- A leg column of an exoskeleton telescopes on two tubes. This loose part presses the inner tubes into a fixed collar, so that they have no play.
- Datum: the plane through both tube axes, midway between them, at the lower end of the outer tubes; x outward, z up.
- Inner tubes: carbon fibre, 25 mm outside, at y ±34.
- Collar: open half-bores behind a flat face at x 6, with M4 threads at y ±18, z −9.5.
- Free height: z −2 to −20 at the shortest setting. An M8 stud with nuts runs up the middle and holds the length, so this part takes no weight.
- The leg's bending reverses at every step.
- The length is reset with a hand key for each wearer.
- Eight a year.

The stud holds the length, so the jaw only has to press both tubes home evenly, without crushing them.

It is a bar of 6061-T6, milled from a block, with two shallow channels of 25 mm diameter. They match the tubes and spread the pressure over an arc instead of a line. Each channel is 5.5 mm deep, with 6.5 mm of metal behind it.

The jaw's inner face lies at x 7, 1 mm off the collar. That gap must stay open: if the two faces met, the screws would clamp metal on metal and the tubes could still rattle.

Two M4 screws pass through at y ±18, just inside the tubes, so each pulls close to the tube that it serves. The jaw is 13 mm high, from z −3 to −16, and stays clear of the collar's step. Its ends are rounded.

The screws sit 16 mm inside the tubes' axes, so they bend the jaw, and it does not stand a fully tightened M4. At 3 N m a screw pulls with about 3.75 kN, which puts 294 MPa on the 8.5 x 12 mm section left beside its hole; 6061-T6 yields at 276. So the hand key is a torque key set to 2 N m: that gives 2.5 kN and 196 MPa. Threadlocker, renewed at each reset, keeps the reversing load from working the screws loose.

The model, in FreeCAD:

```python
"""Lock jaw."""

import FreeCAD as App
import Part
from FreeCAD import Vector
from math import acos, cos, sin

CLEAR = {3: 3.4, 4: 4.5, 5: 5.5, 6: 6.6, 8: 9}


def grid(us, vs):
    return [(u, v) for u in us for v in vs]


TUBE_Y = 34
INNER_TUBE = (25, 22)
COLLAR_STEP = -2
COLLAR_BOTTOM = -16
COLLAR_R = 17
JAW_X, JAW_GAP, JAW_SCREWS = (7, 19), 1, grid((-18, 18), (-9.5,))  # M4, tightened to 2 N m: at 3 the jaw yields beside their holes

TUBES = grid((0,), (-TUBE_Y, TUBE_Y))

inner, outer = JAW_X
centre_x = outer - COLLAR_R
angle = acos((inner - centre_x) / COLLAR_R)  # where the inner face meets the round ends


def end_point(a, side):
    """A point on the round end at that side, at an angle from the x axis."""
    return Vector(centre_x + COLLAR_R * cos(a), side * (TUBE_Y + COLLAR_R * sin(a)), COLLAR_BOTTOM)


profile = Part.Wire([
    Part.Arc(end_point(angle, -1), end_point(angle / 2, -1), end_point(0, -1)).toShape(),
    Part.LineSegment(end_point(0, -1), end_point(0, 1)).toShape(),
    Part.Arc(end_point(0, 1), end_point(angle / 2, 1), end_point(angle, 1)).toShape(),
    Part.LineSegment(end_point(angle, 1), end_point(angle, -1)).toShape(),
])
jaw = Part.Face(profile).extrude(Vector(0, 0, COLLAR_STEP - JAW_GAP - COLLAR_BOTTOM))

for x, y in TUBES:
    jaw = jaw.cut(Part.makeCylinder(INNER_TUBE[0] / 2, -COLLAR_BOTTOM, Vector(x, y, COLLAR_STEP), Vector(0, 0, -1)))
for y, z in JAW_SCREWS:
    jaw = jaw.cut(Part.makeCylinder(CLEAR[4] / 2, outer, Vector(outer, y, z), Vector(-1, 0, 0)))

result = jaw
Part.show(result)
```
